This is the round table on which a robot carries storage racks: 450 kg, up to 130 mm off centre.

It lies on a turning carrier of 290 mm diameter, whose spigot is 219.85 across and 1.8 high. Eight M8 screws on a 272 circle pass down through both. Inside the spigot, flush with the carrier's shoulder, lies a 204 mm window with a 3 mm foam gasket on it. A camera looks up through it and needs 180 mm clear.

On top go two rubber half rings, 530 outside, 345 inside and 4 thick. A finger guard hangs from below on six M4 screws on a 510 circle. When down, the table's underside stands 2 mm above the robot's deck; the guard hangs through a 578 mm hole in the deck, which must lift off over the table. From the carrier's shoulder to the top of the rubber there is room for 18 mm. Fitters lift it by four M8 eye bolts. Quantity: 300 a year.

The rubber bears outside the carrier, so the table works as an overhanging ring. With the load at a mean radius of 222 and the carrier's edge at 145, the moment is 4,415 × 0.077/(2π × 0.145) = 373 N m per metre. In 10 mm plate that is 22 MPa, and about 50 on the heavy side with the rack 130 off. 6061-T6 carries that easily, and plate and rubber together take 14 of the 18 mm.

It is laser-cut at 570, which leaves 4 mm all round when the deck is lifted off over it. A 2 mm recess of 220 underneath centres it on the spigot and squeezes the gasket. The 190 bore frames the camera's view.

The eight screws are countersunk. They and the four M8 eye threads, on a 316 circle, lie inside the rubber's 345 bore, so the table can be unscrewed and lifted with the rubber in place. The upper edges are chamfered 1 mm, and the plate is powder coated, with the threads and the underside's middle, out to 290 mm, masked: 0.08 mm of powder round the recess's wall would use up the spigot's 0.15 mm of play.

The model, in CadQuery:

```python
"""Disc."""

import math
import cadquery as cq

CLEAR = {3: 3.4, 4: 4.5, 5: 5.5, 6: 6.6, 8: 9}
DISC_D = 570
DISC_T = 10
DISC_BORE = 190
EYE_PCD = 316  # threads for four DIN 580 M8 lifting eyes
GUARD_PCD = 510
SPIGOT_D = 220
SPIGOT_H = 2
RING_OUTER_PCD = 272


def circle_of(pcd, count, start=0.0):
    turns = [math.radians(start + 360 * k / count) for k in range(count)]
    return [(pcd / 2 * math.cos(t), pcd / 2 * math.sin(t)) for t in turns]


DISC_SCREWS, GUARD_SCREWS = circle_of(RING_OUTER_PCD, 8, 22.5), circle_of(GUARD_PCD, 6)


def countersunk(body, points, d):
    """Holes for ISO 10642 screws."""
    return body.pushPoints(points).cskHole(CLEAR[d], 2 * 1.12 * d, 90)


disc = (
    cq.Workplane("XY")
    .circle(DISC_D / 2)
    .circle(DISC_BORE / 2)
    .extrude(DISC_T)
    .faces(">Z")
    .edges()
    .chamfer(1)
)
disc = disc.cut(cq.Workplane("XY").circle(SPIGOT_D / 2).extrude(SPIGOT_H))  # register on the carrier
disc = countersunk(disc.faces(">Z").workplane(origin=(0, 0, DISC_T)), DISC_SCREWS, 8)
disc = disc.pushPoints(GUARD_SCREWS).hole(4)
disc = disc.pushPoints(circle_of(EYE_PCD, 4, 45)).hole(8)

result = disc
```
